A thin plastic cover lies over the work stations of a laboratory instrument. Four of these supports carry it and hold it to the plate below, yet let a technician lift it off without tools.

- The plate is 4 mm aluminium with a 12.1 mm hole for each support. The plate's top is the datum.
- The cover's underside is flat there and lies 36.8 mm up. The support is bonded to it.
- A hand may lean on the cover, and it is pulled off and pressed back at each service.
- Play in height should stay under 0.3 mm, so that it doesn't rattle.
- Required: 600 a year.

The support is a post with a snap-in foot, sintered in nylon, which bends without breaking. It is printed lying down, so that the layers run along the springing legs and not across them.

The post is 14 mm thick and widens to 20 mm at the top, for a larger bond to the thin cover. It is 36.7 mm tall, which leaves 0.1 mm for glue. Its shoulder stands on the plate and takes the weight of a hand.

The 11.7 mm spigot has a barb of 13 mm and is flattened to 7 mm across. In the 12.1 mm hole each leg gives way by 0.45 mm for its middle, but by √(6.5² − 3.5²) − √(6.05² − 3.5²) = 0.54 mm for its corners. A 4.5 mm slot runs 18 mm up into the post to make the legs long. Their root is a segment of the round post, with its outer face 2.8 mm from its centroid, so the strain there is about 3 × 2.8 × 0.54 / 20.8² = 1.0 %. The barb's upper flank slopes at about 45°, so a firm pull frees the cover. It meets the hole's edge with about 0.2 mm of play.

The part in FreeCAD (millimetres):

```python
"""Deck boss."""

import FreeCAD as App
import Part
from FreeCAD import Vector

TOP = 532
DECK_UNDER = TOP - 4
DECK_SKIN = 2.2
GLUE = 0.1
DECK_FLOOR = 571

height, under = DECK_FLOOR - DECK_SKIN - GLUE - TOP, DECK_UNDER - TOP


def lathe(profile):
    """Revolves a closed (radius, z) profile around the z axis."""
    points = [Vector(r, 0, z) for r, z in profile]
    face = Part.Face(Part.makePolygon(points + points[:1]))
    return face.revolve(Vector(0, 0, 0), Vector(0, 0, 1), 360)


def slot(length, width, y0, y1):
    """An upright slot centred on the origin, running from y0 to y1."""
    r = width / 2
    h = length / 2 - r
    a, b = Vector(r, y0, -h), Vector(r, y0, h)
    c, d = Vector(-r, y0, h), Vector(-r, y0, -h)
    wire = Part.Wire([
        Part.makeLine(a, b),
        Part.Arc(b, Vector(0, y0, h + r), c).toShape(),
        Part.makeLine(c, d),
        Part.Arc(d, Vector(0, y0, -h - r), a).toShape(),
    ])
    return Part.Face(wire).extrude(Vector(0, y1 - y0, 0))


part = lathe([(0, under - 6), (5, under - 6), (6.5, under - 1.4), (6.5, under - 0.6), (5.85, under), (5.85, 0), (7, 0), (7, height - 6), (10, height - 3), (10, height), (0, height)])
part = part.cut(slot(36, 4.5, -8, 8))
for y in (-8, 3.5):
    part = part.cut(Part.makeBox(16, 4.5, 7 - under, Vector(-8, y, under - 7)))

result = part.removeSplitter()
Part.show(result)
```
